When the base axis of our palletizing robot overruns, something under the turret has to strike the buffers on the fixed base. That is this part; we need 300 a year.

Take the turret's seat, which faces down, as zero.

- The seat has a 27 mm hole, 10 mm deep, 153 mm from the turning axis. Four M8 threads lie round it on a 46 mm circle, at 90°, 145°, 215° and 270° from the inward direction.
- The turret's drum, of 136 mm radius, stands just inside it.
- The buffers are 20 mm across, with their centres 53 mm below the seat.
- The base's top is 93 mm below the seat.

The drive can push with 2450 N m. In a harder crash this part must bend before the turret is hurt, and be renewable on the assembled robot.

The drive's 2450 N m at 153 mm means 16 kN sideways on the peg. The buffer strikes 41 mm below the flange, where a 27 mm round sees 16,000 x 41/1930 = 340 MPa. Quenched and tempered C45 bears that, and under a harder blow bends without breaking. So the peg gives, not the casting.

It is turned from bar in one piece: peg, flange and spigot. The flange is 62 x 12 mm and takes four M8 screws from below. A flat 15 mm from the peg's axis clears the drum by 2 mm.

The spigot is only 7 mm long, with 0.03 mm of play. The peg ends 84 mm below the seat, so it can drop 9 mm, which frees the spigot, and then slide out sideways past the base. The turret stays on.

CAD program (OpenSCAD, mm):

```openscad
// Stop peg.

$fn = 128;

LEAD = 0.8;
PLAY = 0.03;
DRUM_Z = [155, 229];
PEG_D = 27;
PEG_SEAT = 239;
PEG_FLANGE = [62, 12];  // diameter, thickness
PEG_FLAT = 15;
PEG_SPIGOT = 7;
PEG_BOLT_CLEAR = 9;  // M8
PEG_BOLT_R = 23;
PEG_BOLT_ANGLES = [90, 145, 215, 270];

PEG_L = PEG_SEAT - DRUM_Z[0];

eps = 0.01;

// The flange's seat lies on z = 0.
module stop_peg_section() {
    r = PEG_D / 2;
    spigot = (PEG_D - PLAY) / 2;
    rim = PEG_FLANGE[0] / 2;
    under = -PEG_FLANGE[1];

    polygon([
        [0, -PEG_L],
        [r - 1, -PEG_L],
        [r, 1 - PEG_L],
        [r, under - 1],
        [r + 1, under],
        [rim - 0.5, under],
        [rim, under + 0.5],
        [rim, 0],
        [spigot, 0],
        [spigot, PEG_SPIGOT - LEAD],
        [spigot - LEAD, PEG_SPIGOT],
        [0, PEG_SPIGOT]
    ]);
}

module peg() {
    difference() {
        rotate_extrude() stop_peg_section();

        // flat on the flange
        translate([PEG_FLAT, -PEG_FLANGE[0], -PEG_FLANGE[1] - 1])
            cube([PEG_FLANGE[0], 2 * PEG_FLANGE[0], PEG_FLANGE[1] + 2]);

        // bolt holes
        for (a = PEG_BOLT_ANGLES)
            rotate([0, 0, a])
                translate([PEG_BOLT_R, 0, -PEG_FLANGE[1] - eps])
                    cylinder(d = PEG_BOLT_CLEAR, h = PEG_FLANGE[1] + 2 * eps);
    }
}

peg();
```
